- Forms a niche in the outer skin of a machine column and closes it off from the machinery behind.
- Datum: the skin's inside face for depth; the opening's lower front corner for the rest.
- Skin: 1.2 mm steel, with an opening 477.6 wide and 472.6 high. Its outside must stay smooth round the opening.
- A column tube stands 8 behind the opening's rear edge, and a cross tube 6 above its top.
- Hoses run 160 inward of the skin.
- Two cable passages of 40 mm diameter are wanted in the floor, near the skin.
- No load beyond a hand's push.
- 40 a year.

An open box, folded from one sheet, gives the niche four sides and a back with no separate pieces. It is 480 x 475 mm outside and 120 mm deep, which leaves 40 mm to the hoses.

The sheet is 1.2 mm S235, like the skin, so the two can be welded without burning through the thinner one. The sides end square against the skin's inside face, just outside the opening. They need no outward flange, for which the neighbouring tubes leave only 6 to 8 mm, and the weld stays out of sight.

All holes are cut in the flat blank. The two cable passages in the floor lie 45 mm in from the skin and 90 mm from each end. The rear side has two 45 mm holes as well, 110 and 220 mm below the top, but the column tube close behind leaves room only for thin leads. Reliefs at the corners let the four sides fold without tearing. They end just beyond the bends at the back. Over the full depth they would stop each side 3.6 mm short of its corners and leave four open slits 3.4 mm wide, so beyond the bends each side is 2.3 mm longer at both ends. Neighbouring sides then all but touch, edge to edge, and the four corners are welded from outside the box. The weld also fills the hole of about 3 mm that the reliefs leave at each corner of the back.

The part in CadQuery (millimetres):

```python
"""Recess. x runs outward, y to the rear and z up. The skin's inside face lies at x = 1120, the opening's lower front corner at y = 411.2, z = 246.2."""

import cadquery as cq

X_OUT = 1120
SKIN = 1.2
RECESS_Y, RECESS_Z, RECESS_X = (410, 890), (245, 720), 1000
BEND = 1.5  # inside radius, in thicknesses
CORNER_GAP = 0.1  # keeps neighbouring sides clear of each other as they are folded


def block(x, y, z):
    """A box between the given limits."""
    return (
        cq.Workplane("XY")
        .box(x[1] - x[0], y[1] - y[0], z[1] - z[0], centered=False)
        .translate((x[0], y[0], z[0]))
    )


def inset(span, d):
    return span[0] + d, span[1] - d


relief = (BEND + 1.5) * SKIN
outside, inside = (RECESS_X, X_OUT), (RECESS_X + SKIN, X_OUT)

# The back with its front and rear flanges
y, z = RECESS_Y, inset(RECESS_Z, relief)
upright = (
    block(outside, y, z)
    .edges("|Z and <X")
    .fillet((BEND + 1) * SKIN)
    .cut(block(inside, inset(y, SKIN), z).edges("|Z and <X").fillet(BEND * SKIN))
)

# The back with its lower and upper flanges
y, z = inset(RECESS_Y, relief), RECESS_Z
level = (
    block(outside, y, z)
    .edges("|Y and <X")
    .fillet((BEND + 1) * SKIN)
    .cut(block(inside, y, inset(z, SKIN)).edges("|Y and <X").fillet(BEND * SKIN))
)

recess = upright.union(level)

# Beyond the bends the sides run on to the corners, which are welded from outside
beyond, end = (RECESS_X + relief, X_OUT), SKIN + CORNER_GAP
for side in ((RECESS_Y[0], RECESS_Y[0] + SKIN), (RECESS_Y[1] - SKIN, RECESS_Y[1])):
    recess = recess.union(block(beyond, side, inset(RECESS_Z, end)))
for side in ((RECESS_Z[0], RECESS_Z[0] + SKIN), (RECESS_Z[1] - SKIN, RECESS_Z[1])):
    recess = recess.union(block(beyond, inset(RECESS_Y, end), side))

rear_holes = (
    cq.Workplane("XZ", origin=(0, RECESS_Y[1], 0))
    .pushPoints([(X_OUT - 45, z) for z in (RECESS_Z[1] - 110, RECESS_Z[1] - 220)])
    .circle(45 / 2)
    .extrude(SKIN)
)
lower_holes = (
    cq.Workplane("XY", origin=(0, 0, RECESS_Z[0]))
    .pushPoints([(X_OUT - 45, y) for y in (RECESS_Y[0] + 90, RECESS_Y[1] - 90)])
    .circle(40 / 2)
    .extrude(SKIN)
)

result = recess.cut(rear_holes).cut(lower_holes)
```
